- Seals the cleaning hatch on top of a small hydraulic oil tank.
- The hatch opening is 140 mm across, in a flat 10 mm steel lid.
- The cover is a flat steel disc, 190 mm across and 5 mm thick.
- Six M6 screws on a 166 mm circle hold it down.
- Mineral oil splashes it from below and rain stands on it from above. The tank breathes, so there is no pressure.
- Both faces are painted and not machined.
- It is reused after inspections; 12 a year.

Oil rules out natural rubber and EPDM, so it is NBR, cut from sheet.

With no pressure to hold, the thickness only has to even out painted, unmachined steel. I take 3 mm and squeeze it by a fifth to 2.4 mm. That fills small waves without pushing the rubber out, and it recovers for another use.

The ring follows the cover at 190 mm and the opening at 140 mm, so no edge hangs into the tank. Its six holes are 6.6 mm. About 9 mm of rubber remains on each side of them, which keeps oil in on the inside and rain out on the outside.

The part in build123d (millimetres):

```python
"""Hatch gasket."""

from math import cos, radians, sin
from build123d import *

GASKET_CUT = 3
HATCH_D = 140
HATCH_PCD = 166
HATCH_COVER_D = 190
METRIC = {4: (0.7, 7, 2.8, 3.2, 7, 4.5), 5: (0.8, 8, 3.5, 4.7, 8.5, 5.5), 6: (1, 10, 4, 5.2, 10, 6.6), 8: (1.25, 13, 5.3, 6.8, 13, 9),
          10: (1.5, 16, 6.4, 8.4, 16, 11), 12: (1.75, 18, 7.5, 10.8, 18, 13.5), 14: (2, 21, 8.8, 12.8, 21, 15.5), 16: (2, 24, 10, 14.8, 24, 17.5), 24: (3, 36, 15, 21.5, 36, 26)}


def ring(pcd, count, start=0):
    return [(pcd / 2 * cos(radians(start + 360 * k / count)), pcd / 2 * sin(radians(start + 360 * k / count))) for k in range(count)]


def clear(d):
    """Radius of the clearance hole for a metric screw."""
    return METRIC[d][5] / 2


def sleeve(outer, inner, length):
    with BuildPart() as part:
        with BuildSketch():
            Circle(outer / 2)
            if inner:
                Circle(inner / 2, mode=Mode.SUBTRACT)
        extrude(amount=length)
    return part.part


HATCH_SCREW_AT = ring(HATCH_PCD, 6)
bore = HATCH_D
t = GASKET_CUT

with BuildPart() as part:
    add(sleeve(HATCH_COVER_D, bore, t))
    with Locations(*HATCH_SCREW_AT):
        Hole(clear(6))

result = part.part
```
